- At the deck opening through which a dispenser's tower sinks, this part keeps spills out and carries two rinsing cups.
- Datum: deck centre, y rearward, deck top z = 0.
- Deck opening: x ±37.5, y 17.5 to 102. The tower's lid, x ±36.5 and y 19.5 to 101, sinks to between z = 2 and 8.
- M3 clearance holes in the deck: (±41.2, 32) and (±41.2, 88).
- Cups at (±8.3, 12.75): 6.5 mm across, on a 5 mm neck that seats at z = 6. Their M4 thread lies 1.5 to 5.5 mm below the seat. They are flushed over their brims.
- A drain tube, 4 mm outside, goes down at (−17, 12.75).
- Room: two plate pins, 5.5 mm across, stand at (±39.5, 8); a microplate ends at y = 5.2; the rinsing nozzle ends at z = 12.8.
- It meets water and ethanol. 300 a year.

The rim has to be a dam, a thread for the cups and a gutter under them, so I mill it in one piece from 6061 and nickel plate it.

It is 90 × 98 mm and 10 mm high. That covers the lid when it is down, and leaves 2.8 mm under the rinsing nozzle. The opening repeats the deck's, 1 mm clear of the lid at the sides.

The front bar is 9.5 mm wide. In it runs a trough 42 × 7.5 mm and 4 mm deep, which leaves walls of 1 mm below the chamfered edges. The trough is wider than the 6.5 mm cups, so what runs down them lands inside, and the drain sits at its left end. Under the trough 6 mm of metal remain, enough for the cups' whole thread.

The front corners have a 16 mm radius because of the plate pins: it clears them by 0.4 mm, where a square corner would run into them.

Four M3 threads, 6 mm deep from below, leave the top closed.

CAD program (FreeCAD, mm):

```python
"""Rim."""

import FreeCAD as App
import Part
from FreeCAD import Vector

EDGE = 0.6
RIM_W, RIM_H, RIM_Y, RIM_R = 90, 10, (8, 106), 16
OPENING_W, OPENING_Y = 75, (17.5, 102)
RIM_SCREWS = [(x, y) for x in (-41.2, 41.2) for y in (32, 88)]
TROUGH_L, TROUGH_W, TROUGH_H, TROUGH_Y = 42, 7.5, 4, (RIM_Y[0] + OPENING_Y[0]) / 2  # takes what the wash ports spill
WASH_PORTS = [(-8.3, TROUGH_Y), (8.3, TROUGH_Y)]
DRAIN = (-17, TROUGH_Y)
DRAIN_D = 4
PITCH = {2: 0.4, 2.5: 0.45, 3: 0.5, 4: 0.7, 5: 0.8, 16: 1}


def tapped(d, depth, point):
    """A blind thread over its pilot hole, going up from the underside."""
    pilot = Part.makeCylinder((d - PITCH[d]) / 2, depth + 2 * PITCH[d], Vector(*point, 0))
    return pilot.fuse(Part.makeCylinder(d / 2, depth, Vector(*point, 0)))


def block(width, ys, radii):
    """A block as high as the rim between two y, with a corner radius at each y."""
    solid = Part.makeBox(width, ys[1] - ys[0], RIM_H, Vector(-width / 2, ys[0], 0))
    for y, radius in zip(ys, radii):
        corners = [
            e for e in solid.Edges
            if abs(e.CenterOfMass.z - RIM_H / 2) < 0.01 and abs(e.CenterOfMass.y - y) < 0.01
        ]
        solid = solid.makeFillet(radius, corners)
    return solid


def slot(length, width, height, y, z):
    """A slot along x, centred on x = 0."""
    x, r = (length - width) / 2, width / 2
    outline = Part.Wire([
        Part.LineSegment(Vector(-x, y - r, z), Vector(x, y - r, z)).toShape(),
        Part.Arc(Vector(x, y - r, z), Vector(x + r, y, z), Vector(x, y + r, z)).toShape(),
        Part.LineSegment(Vector(x, y + r, z), Vector(-x, y + r, z)).toShape(),
        Part.Arc(Vector(-x, y + r, z), Vector(-x - r, y, z), Vector(-x, y - r, z)).toShape(),
    ])
    return Part.Face(outline).extrude(Vector(0, 0, height))


rim = block(RIM_W, RIM_Y, (RIM_R, 6)).cut(block(OPENING_W, OPENING_Y, (4, 4)))
rim = rim.makeChamfer(EDGE, [e for e in rim.Edges if e.CenterOfMass.z > RIM_H - 0.01])

for point in RIM_SCREWS:
    rim = rim.cut(tapped(3, 6, point))

rim = rim.cut(slot(TROUGH_L, TROUGH_W, TROUGH_H, TROUGH_Y, RIM_H - TROUGH_H))
for d, points in ((4, WASH_PORTS), (DRAIN_D + 0.05, [DRAIN])):
    for x, y in points:
        rim = rim.cut(Part.makeCylinder(d / 2, RIM_H + 2, Vector(x, y, -1)))

result = rim
Part.show(result)
```
